A robot's track sprocket turns on a 61908 bearing (40 × 62 × 12) in a hub bore of 62 mm. The bearing must not creep outward.

Measured from the bearing's outer face:
- the drive shaft's spigot fills the bore from 5 mm outward, and its flange must seat fully on the hub;
- a circlip, 45.5 mm across, and the end of the fixed spindle, 40 mm across, reach up to 4 mm out and do not turn;
- only the bearing's outer ring turns with the hub; the inner ring stays free.

Inward thrust reaches 1.24 kN when the laden robot leans sideways on one wheel. Sealed space, some grease. Make 160 a year.

A plain ring fills the 5 mm between bearing and spigot and carries thrust to the outer ring alone. It is turned from 6061 tube.

Its length is 4.9 mm: the 0.1 mm left over lets the shaft's flange seat on the hub and not on the ring. For that, three lengths are held to ±0.03 mm: the ring's 4.9 mm, the spigot's 2 mm and the 19 mm from the hub's face to the shoulder behind the bearing. Together they take up 0.09 mm at most, and the bearing's width only runs under size. General tolerances of ±0.1 and ±0.2 mm could close the gap. The outside is 61.8 mm, so it drops into the bore by hand. The 56 mm bore passes the circlip with 5 mm to spare all round and keeps off the inner ring.

Inside its 0.3 mm chamfers the end face has about 426 mm², so 1.24 kN presses with 3 MPa. Aluminium is ample.

CAD program (build123d, mm):

```python
"""Hub spacer. z runs outward along the axle; the bearing's outer face lies at z = 187."""

import math
from collections import defaultdict
from build123d import *

HUB_BEARING_Z = (175, 187)
HUB_SEAT = 61.97
HUB_FACE = 194
DRILL_POINT = 118
X, Y, Z = Vector(1, 0, 0), Vector(0, 1, 0), Vector(0, 0, 1)


def core_of(hole):
    """Diameter and depth of the drill that starts a hole."""
    if not hole.pitch:
        return hole.d, hole.depth
    return round(hole.d - hole.pitch + 0.01, 1), hole.depth + 2.5 * hole.pitch * hole.blind


def drill(holes):
    """Cuts a hole table into the part that is being built."""
    kinds = defaultdict(list)
    for hole in holes:
        kinds[hole._replace(place=None)].append(hole.place)
    for hole, places in kinds.items():
        (core, depth), r = core_of(hole), hole.d / 2
        mouth = [(hole.sink / 2, 0), (r, r - hole.sink / 2)] if hole.sink else [(r, 0)]
        run_out = [(core / 2, -hole.depth), (core / 2, -depth)] if depth > hole.depth else []
        point = core / 2 / math.tan(math.radians(DRILL_POINT / 2)) * (hole.blind and not hole.flat)
        with BuildPart(mode=Mode.PRIVATE) as tool:
            turned([(0, 0), *mouth, (r, -hole.depth), *run_out, (0, -depth - point)])
        with Locations(*places):
            add(tool.part, mode=Mode.SUBTRACT)


def broken(profile):
    """A profile's points; a third number is the chamfer at that corner."""
    points = []
    for k, (r, z, *size) in enumerate(profile):
        if not size:
            points.append((r, z))
            continue
        for other in (profile[k - 1], profile[(k + 1) % len(profile)]):
            share = size[0] / math.dist((r, z), other[:2])
            points.append((r + (other[0] - r) * share, z + (other[1] - z) * share))
    return points


def turned(profile, mode=Mode.ADD, at=(0, 0)):
    """Revolves a profile of (radius, z) about an upright axis."""
    with BuildSketch(Plane(origin=(*at, 0), x_dir=X, z_dir=-Y), mode=Mode.PRIVATE) as section:
        Polygon(*broken(profile), align=None)
    revolve(section.sketch, Axis((*at, 0), Z), mode=mode)


def sleeve(bore, outside, z0, z1, edge=0):
    return [(d / 2, z, edge)[:3 if edge and d else 2] for d, z in ((bore, z0), (outside, z0), (outside, z1), (bore, z1))]


HUB_PILOT = HUB_FACE - 2
HUB_SPACER_PROFILE = sleeve(56, HUB_SEAT - 0.17, HUB_BEARING_Z[1], HUB_PILOT - 0.1, 0.3)
profile = HUB_SPACER_PROFILE
holes = ()

with BuildPart() as piece:
    turned(profile)
    drill(holes)

result = piece.part
```
